A micro servo's gears need a roof that also carries output shaft and mounting ears. Heights count from the seam with the 22.6 x 12.2 mm body below, whose 0.6 mm high lips fit inside the cover with 0.06 mm of play a side. The 4.8 mm output shaft stands 5.25 mm right of the middle, and a 1 mm gear pin, ending at 10.3 mm, 6 mm to its left. The pin carries gears of up to 9.65 mm as far as 4.9 mm and then a 3.85 mm pinion; on the shaft's axis a 10 mm gear lies below 2.5 mm and a 9.75 mm one from 5.1 mm up; both stacks end at 9.1 mm. The output gear's nub, 2.4 mm wide, begins 3.35 mm from the axis and reaches 4.9 mm out and 9.95 mm up; it must stop 97 degrees either side of rightward, against 0.2 N m. The shaft presses sideways with 60 N. A hub turns at 11.5 mm. Four 1 mm screws reach 4.7 mm on 19.8 x 9.4 mm. The ears take 2 mm screws 27.8 mm apart and slide backwards onto a frame, climbing 1.1 mm over edges that have 0.45 mm ramps of their own. Yearly need: 100,000.

Gears of up to 10 mm in a 12.2 mm case leave little wall, so the inside is hollowed to 10.3 mm circles and about 0.95 mm of plastic stays beside them. Only the output and the pin need full height. The roof drops to a shoulder at 6.7 mm elsewhere, and a round turret with a small lobe rises to 11 mm, 0.5 mm under the hub.

The shaft runs in a 4.92 mm bore; 60 N over 4.8 x 1.6 mm is 8 MPa. A pad round the bore holds the gears down and traps the pin's end, and its two edges are the stops, so they cost no extra piece.

ABS from a two-plate mould parted at the seam suits this volume. The screws cut their own thread in 0.8 mm pilot holes. The ears are 32.3 mm across and 2.3 mm thick, with slotted holes. Their back edges have 20 degree ramps, 1 mm high; with the frame's 0.45 mm they cover the 1.1 mm climb. The ears' holes are 2.2 mm wide, because 2 mm would leave a 2 mm screw no play; this gives it 0.1 mm a side.

CAD program (build123d, mm):

```python
"""Top cover. Origin at the upper seam."""

from math import radians, tan
from build123d import *

DRAFT = 0.5  # degrees, on the tall walls; teeth, lips and small bores are straight
PLAY = 0.06  # a side, where moulded pieces locate each other
CLEAR = 0.15  # where pieces must not touch
CASE_L, CASE_W, CASE_R = 22.6, 12.2, 0.4  # at the seam; the draft narrows it to 22.5 x 12.1 at the shoulder
WALL, ROOF = 1.05, 0.95  # the turret's roof is thinner over the stop nub
UPPER_SEAM, SHOULDER_Z, TURRET_Z = 16, 22.7, 27
EDGE_R = 0.2
EAR_SPAN, EAR_T, EAR_PITCH, EAR_HOLE, EAR_SLOT = 32.3, 2.3, 27.8, 2.2, 1.1  # the holes clear 2 mm screws by 0.1 a side
EAR_LEAD = 1
LEAD_IN_ANGLE = 20
OUTPUT_X, TURRET_D = 5.25, 11.9
LOBE_W, LOBE_REACH, LOBE_R = 6.2, 8.8, 2  # over the gear pin; the reach counts from the output
SCREW_L = 20
SCREW_PITCH_X, SCREW_PITCH_Y, CORNER_BOSS_D = 19.8, 9.4, 3.2
SCREW_HOLE = 1.12
SCREW_PILOT = 0.8
SCREW_SEAT_Z = 0.7
RELIEF_D, TURRET_ROOM_D = 10.3, 10.1  # the walls are hollowed beside the wheels
LOBE_ROOM_W = 4.3
MESHES = [
    (0.2, 5.3, (9, 0.5, 2.35), (44, -0.5, 9.05)),
    (0.25, 6, (9, 0.75, 3), (38, -0.22, 10)),
    (0.35, 6, (8, 0.45, 3.75), (26, -0.3, 9.65)),
    (0.4, 6, (7, 0.45, 3.85), (22, 0.1, 9.75)),  # both shifts are positive, for thick teeth where the load is highest
]
CENTRES = [centres for _, centres, *_ in MESHES]
PIN_X = OUTPUT_X - CENTRES[3]
MOTOR_X = PIN_X - CENTRES[0]
THRUST_Z, THRUST_D = 25.2, 6.4  # the output's bearing in the turret and the collar that runs on it
PIN_D = 1
PIN_L = 12
PIN_Z = 14.3
JOURNAL_FIT = 0.12
PIN_FIT = 0.01  # the pin is tight in the body below and free in the cover; the two blind holes trap it
BORE_LEAD = 0.2  # lead-in of the small bores
SHAFT_D = 4.8
TRAVEL, OVERTRAVEL = 180, 7
STOP_ANGLE = TRAVEL / 2 + OVERTRAVEL
NUB_W = 2.4
MOTOR_D = 10
MOTOR_FLATS = 8
MOTOR_PLAY = 0.2
BASE = (Align.CENTER, Align.CENTER, Align.MIN)
FROM_LEFT = (Align.MIN, Align.CENTER)


def level(z):
    return Plane.XY.offset(z)


def drafted(outline, height, angle=DRAFT, radius=0.0):
    """A sketch extruded up or down by height, its sides leaning in by the draft and its far edges rounded."""
    neutral = Plane((0, 0, outline.vertices()[0].Z), z_dir=(0, 0, height))
    prisms = [Solid.extrude(face, (0, 0, height)) for face in outline.faces()]
    prisms = [prism.draft([side for side in prism.faces() if abs(side.normal_at().Z) < 0.5], neutral, angle) for prism in prisms]
    return [prism.fillet(radius, prism.edges().group_by(Axis.Z)[-1 if height > 0 else 0]) if radius else prism for prism in prisms]


def corners():
    """The places of the four case screws."""
    return GridLocations(SCREW_PITCH_X, SCREW_PITCH_Y, 2, 2)


def case_outline(inset=0.0, z=0.0):
    with BuildSketch(level(z)) as outline:
        RectangleRounded(CASE_L - 2 * inset, CASE_W - 2 * inset, CASE_R)
    return outline.sketch


def room_outline(inset=0.0, z=0.0, motor=False):
    """The inside of the case between its corner bosses, which are hollowed where the motor stands."""
    with BuildSketch(level(z)) as outline:
        Rectangle(CASE_L - 2 * (WALL + inset), CASE_W - 2 * (WALL + inset))
        with corners():
            Circle(CORNER_BOSS_D / 2 + inset, mode=Mode.SUBTRACT)
        if motor:
            with Locations((-CASE_L / 2, 0)):
                Rectangle(CORNER_BOSS_D, CASE_W, mode=Mode.SUBTRACT)
            add(motor_outline(MOTOR_PLAY).moved(Pos(MOTOR_X, 0)))
    return outline.sketch


def turret_outline(z=0.0, inside=False):
    """The round turret over the output and the lobe over the gear pin, or the room in them."""
    d, width = (TURRET_ROOM_D, LOBE_ROOM_W) if inside else (TURRET_D, LOBE_W)
    reach, corner = (CENTRES[3] + width / 2, width / 2 - PLAY) if inside else (LOBE_REACH, LOBE_R)
    with BuildSketch(level(z)) as outline:
        with Locations((OUTPUT_X, 0)):
            Circle(d / 2)
            RectangleRounded(reach, width, corner, align=(Align.MAX, Align.CENTER))
        fillet([v for v in outline.vertices() if PIN_X + 0.5 < v.X < OUTPUT_X], 2 * EDGE_R)
    return outline.sketch


def motor_outline(grow=0.0):
    with BuildSketch() as outline:
        Circle(MOTOR_D / 2 + grow)
        Rectangle(MOTOR_FLATS + 2 * grow, 2 * MOTOR_D, mode=Mode.INTERSECT)
    return outline.sketch


def ear_ramps():
    """What the lead-ins take off the ears' back edges: they lift the case onto the frame."""
    run = EAR_LEAD / tan(radians(LEAD_IN_ANGLE))
    with BuildPart() as ramps:
        with BuildSketch(Plane.YZ.offset(CASE_L / 2)):
            Polygon((CASE_W / 2 - run, 0), (CASE_W / 2 + run, 0), (CASE_W / 2 + run, 2 * EAR_LEAD), align=None)
        extrude(amount=EAR_SPAN - CASE_L)
        mirror(about=Plane.YZ)
    return ramps.part


shoulder, top, thrust = (z - UPPER_SEAM for z in (SHOULDER_Z, TURRET_Z, THRUST_Z))
with BuildPart() as cover:
    add(drafted(case_outline(), shoulder, radius=EDGE_R))
    with BuildSketch(mode=Mode.PRIVATE) as ears:
        RectangleRounded(EAR_SPAN, CASE_W, CASE_R)
    add(drafted(ears.sketch, EAR_T))
    add(ear_ramps(), mode=Mode.SUBTRACT)
    add(drafted(turret_outline(z=shoulder - WALL), top - shoulder + WALL, radius=EDGE_R))
    # Slotted mounting holes in the ears
    with BuildSketch():
        with PolarLocations(EAR_PITCH / 2, 2):
            Circle(EAR_HOLE / 2)
            Rectangle(EAR_SPAN - EAR_PITCH, EAR_SLOT, align=FROM_LEFT)
    extrude(amount=EAR_T, mode=Mode.SUBTRACT)
    # Gear room
    add(drafted(room_outline(), shoulder - WALL), mode=Mode.SUBTRACT)
    with BuildSketch(mode=Mode.PRIVATE) as relief:
        with Locations((PIN_X, 0), (OUTPUT_X, 0)):
            Circle(RELIEF_D / 2)
    add(drafted(relief.sketch, shoulder - WALL), mode=Mode.SUBTRACT)
    add(drafted(turret_outline(shoulder - WALL, inside=True), top - shoulder + WALL - ROOF), mode=Mode.SUBTRACT)
    # A pad under the roof holds the gears down and the pin's end, and rings the output; its two edges are the end stops
    with BuildSketch(level(thrust)):
        offset(turret_outline(inside=True), WALL / 3)
        for side in (-1, 1):
            with Locations(Pos(OUTPUT_X, 0) * Rot(Z=side * STOP_ANGLE) * Pos(0, side * (NUB_W - TURRET_D) / 2)):
                Rectangle(TURRET_D, TURRET_D, align=FROM_LEFT, mode=Mode.SUBTRACT)
        with Locations((OUTPUT_X - NUB_W / 2, 0)):
            Rectangle(TURRET_D, TURRET_D, align=FROM_LEFT, mode=Mode.SUBTRACT)
        with Locations((OUTPUT_X, 0)):
            Circle(THRUST_D / 2)
    extrude(amount=top - thrust - WALL / 2)
    # The output's bearing
    with Locations((OUTPUT_X, 0, thrust)):
        Cylinder((SHAFT_D + JOURNAL_FIT) / 2, top - thrust, align=BASE, mode=Mode.SUBTRACT)
        Cone(SHAFT_D / 2 + BORE_LEAD, SHAFT_D / 2, BORE_LEAD, align=BASE, mode=Mode.SUBTRACT)
    with Locations((PIN_X, 0, thrust)):
        Cylinder((PIN_D + PIN_FIT) / 2, PIN_Z + PIN_L + CLEAR - THRUST_Z, align=BASE, mode=Mode.SUBTRACT)
        Cone(PIN_D / 2 + BORE_LEAD / 2, PIN_D / 2, BORE_LEAD / 2, align=BASE, mode=Mode.SUBTRACT)
    # Pilot holes of the case screws
    with corners():
        Cylinder(SCREW_PILOT / 2, SCREW_SEAT_Z + SCREW_L + 0.8 - UPPER_SEAM, align=BASE, mode=Mode.SUBTRACT)
        Cone(SCREW_HOLE / 2, SCREW_PILOT / 2, 0.3, align=BASE, mode=Mode.SUBTRACT)

result = cover.part
```
